One part has to carry a servo motor above a cylinder and surround the belt between them. Datum: the cylinder's axis and its rear face; y is upward, depth runs rearward.

The cylinder offers a 29.88 mm spigot, 4 mm long, and four M6 threads at (±16.25, ±16.25). The motor bolts to the same face at y = 92.5. It has a 55 mm square flange, a 39.96 mm spigot 2.5 mm long and four 5.5 mm holes at ±22.27 mm from its axis. It must slide 2 mm down and 1 mm up to tension the belt, then hold against 70 N. Its pulley, 29 mm across, enters from the front.

The belt runs at 14.5 to 23.5 mm depth and is 27.7 mm wide over both strands. A cover closes the rear at 33 mm, with 4.5 mm holes at (±23.5, 0), (±23.5, 92.5) and (±8, 122), and 4.1 mm dowel holes at (±23.5, 29).

Width limit 65 mm. 1,000 a year.

A casting die does not pay at 1,000 a year, and the seats would need cutting anyway. I mill the part from 6061 flat bar and anodise it. Every pocket has rounded corners for the cutter.

The body is 58 mm wide. A 12 mm floor carries cylinder and motor, and a room 38 mm wide behind it leaves 5 mm beside the belt. The motor's spigot sits in a slot 40.1 mm wide and 43.1 mm long, so it is guided sideways and free to slide 3 mm. The pulley passes through a 32 mm slot.

The motor's screws come from the front into square nuts. These lie in channels 8.2 mm wide that stop them turning, and slide along with the motor. The walls outside the channels are 2.6 mm.

The M6 heads sit in deep counterbores, 6 mm from the front face. M4 threads hold the cover and two pressed dowels locate it.

The part in FreeCAD (millimetres):

```python
"""Belt housing. Z = 0 is the cylinder's rear face and Z runs forward, so depths are negative."""

import math
import FreeCAD as App
import Part
from FreeCAD import Vector


def four(x, y):
    return [(x, y), (-x, y), (-x, -y), (x, -y)]


PITCH = {2.5: 0.45, 3: 0.5, 4: 0.7, 5: 0.8, 6: 1, 8: 1, 10: 1.25, 13: 1, 16: 1, 18: 1, 23: 1, 24: 1}
CLEAR = {2.5: 2.9, 3: 3.4, 4: 4.5, 5: 5.5, 6: 6.6}
EDGE = 0.3
AXIS_Z, CENTRES = 26, 92.5
SPIGOT_D = 30
CAP_BOLTS = four(16.25, 16.25)
PILOT_L = 3
CAP_SINK_D = 10.5
CASE_W = 58
CASE_FOOT = -23
CASE_SIDE = 125
CASE_CROWN = 130
CASE_L = 33
WAIST_FROM, WAIST_TO, WAIST_DEPTH = 35, 56, 2
CASE_FLOOR = 12
CASE_SEAT = 6
ROOM_W = 38
ROOM_TOP = 112
ROOM_R = 8
PULLEY_HOLE = 32
TAKE_UP, SLOTS_Y = 3, CENTRES - 0.5  # the motor slides 2 in and 1 out, and is tightened under a pull of 70 N
SQUARE_NUT, CHANNEL_W, CHANNEL_L, CHANNEL_R, BAY_W = (8, 4), 8.2, 16, 3.2, 14
COVER_BOLTS = [(23.5, 0), (23.5, CENTRES), (8, 122), (-8, 122), (-23.5, CENTRES), (-23.5, 0)]
COVER_TAP_L = 11
DOWELS = [(23.5, 29), (-23.5, 29)]
DOWEL_D = 4
DOWEL_HOLE_L = 6.5
DOWEL_DRILL = DOWEL_D - 0.2
DOWEL_TIGHT = DOWEL_D - 0.02
MOTOR_SPIGOT_D = 40
SPIGOT_SLOT_W = MOTOR_SPIGOT_D + 0.1
MOTOR_BOLT = 63 / 2 * math.cos(math.radians(45))
CENTRE = [(0, 0)]


def hole(d, z0, z1, spots=CENTRE):
    return [Part.makeCylinder(d / 2, z1 - z0, Vector(x, y, z0)) for x, y in spots]


def tapped(d, z0, z1, spots=CENTRE):
    """A thread from z0 to z1; its core hole goes two pitches further."""
    return hole(d, z0, z1, spots) + hole(d - PITCH[d], z1, z1 + 2 * PITCH[d], spots)


def block(outline, length):
    """A housing's body, with both rims broken."""
    body = outline.extrude(Vector(0, 0, -length))
    corners = [e for e in body.Edges
               if min(abs(e.CenterOfMass.y - CASE_FOOT), abs(e.CenterOfMass.y - CASE_SIDE)) < 1e-3]
    body = body.makeFillet(1, corners)
    rims = [e for e in body.Edges if abs(e.CenterOfMass.z + length / 2) > 1]
    return body.makeChamfer(EDGE, rims)


def rounded(w, h, r, z0, z1, spots=CENTRE):
    solids = []
    for x, y in spots:
        box = Part.makeBox(w, h, z1 - z0, Vector(x - w / 2, y - h / 2, z0))
        uprights = [e for e in box.Edges if abs(e.Vertexes[0].Z - e.Vertexes[1].Z) > 1e-3]
        solids.append(box.makeFillet(r, uprights))
    return solids


def slots(w, length, z0, z1, spots=CENTRE):
    """Round-ended slots along Y."""
    r, s = w / 2, (length - w) / 2
    solids = []
    for x, y in spots:
        a, b = Vector(x + r, y - s, z0), Vector(x + r, y + s, z0)
        c, d = Vector(x - r, y + s, z0), Vector(x - r, y - s, z0)
        wire = Part.Wire([
            Part.LineSegment(a, b).toShape(),
            Part.Arc(b, Vector(x, y + s + r, z0), c).toShape(),
            Part.LineSegment(c, d).toShape(),
            Part.Arc(d, Vector(x, y - s - r, z0), a).toShape(),
        ])
        solids.append(Part.Face(wire).extrude(Vector(0, 0, z1 - z0)))
    return solids


MOTOR_SLOTS = [(x, SLOTS_Y + y) for x, y in four(MOTOR_BOLT, MOTOR_BOLT)]


def case_outline():
    x = CASE_W / 2
    waist_y = (WAIST_FROM + WAIST_TO) / 2

    def line(a, b):
        return Part.LineSegment(Vector(*a), Vector(*b)).toShape()

    def arc(a, b, c):
        return Part.Arc(Vector(*a), Vector(*b), Vector(*c)).toShape()

    return Part.Face(Part.Wire([
        line((x, CASE_FOOT), (x, WAIST_FROM)),
        arc((x, WAIST_FROM), (x - WAIST_DEPTH, waist_y), (x, WAIST_TO)),
        line((x, WAIST_TO), (x, CASE_SIDE)),
        arc((x, CASE_SIDE), (0, CASE_CROWN), (-x, CASE_SIDE)),
        line((-x, CASE_SIDE), (-x, WAIST_TO)),
        arc((-x, WAIST_TO), (WAIST_DEPTH - x, waist_y), (-x, WAIST_FROM)),
        line((-x, WAIST_FROM), (-x, CASE_FOOT)),
        arc((-x, CASE_FOOT), (0, -AXIS_Z), (x, CASE_FOOT)),
    ]))


def belt_room(bottom, z0, z1):
    return rounded(ROOM_W, ROOM_TOP - bottom, ROOM_R, z0, z1, [(0, (ROOM_TOP + bottom) / 2)])


def nut_bays(z0, z1):
    spots = [(x - math.copysign((BAY_W - CHANNEL_W) / 2, x), y) for x, y in MOTOR_SLOTS]
    return rounded(BAY_W, CHANNEL_L, CHANNEL_R, z0, z1, spots)


def nut_channels(z0, z1):
    return rounded(CHANNEL_W, CHANNEL_L, CHANNEL_R, z0, z1, MOTOR_SLOTS)


def take_up_slots(w, z0, z1, spots=((0, SLOTS_Y),)):
    return slots(w, w + TAKE_UP, z0, z1, spots)


body = block(case_outline(), CASE_L)
for tools in (
    belt_room(-ROOM_W / 2, -CASE_L, -CASE_FLOOR),
    nut_bays(-CASE_L, -CASE_FLOOR),
    nut_channels(-CASE_FLOOR, SQUARE_NUT[1] - CASE_FLOOR),
    take_up_slots(CLEAR[5], -CASE_FLOOR, 0, MOTOR_SLOTS),
    take_up_slots(PULLEY_HOLE, -CASE_FLOOR, 0),
    take_up_slots(SPIGOT_SLOT_W, -PILOT_L, 0),
    hole(SPIGOT_D, -CASE_FLOOR, 0),
    hole(CLEAR[6], -CASE_L, 0, CAP_BOLTS),
    hole(CAP_SINK_D, -CASE_L, -CASE_SEAT, CAP_BOLTS),
    tapped(4, -CASE_L, COVER_TAP_L - CASE_L, COVER_BOLTS),
    hole(DOWEL_DRILL, -CASE_L, DOWEL_HOLE_L + 1 - CASE_L, DOWELS),
    hole(DOWEL_TIGHT, -CASE_L, DOWEL_HOLE_L - CASE_L, DOWELS),
):
    for tool in tools:
        body = body.cut(tool)
    body = body.removeSplitter()

result = body
Part.show(result)
```
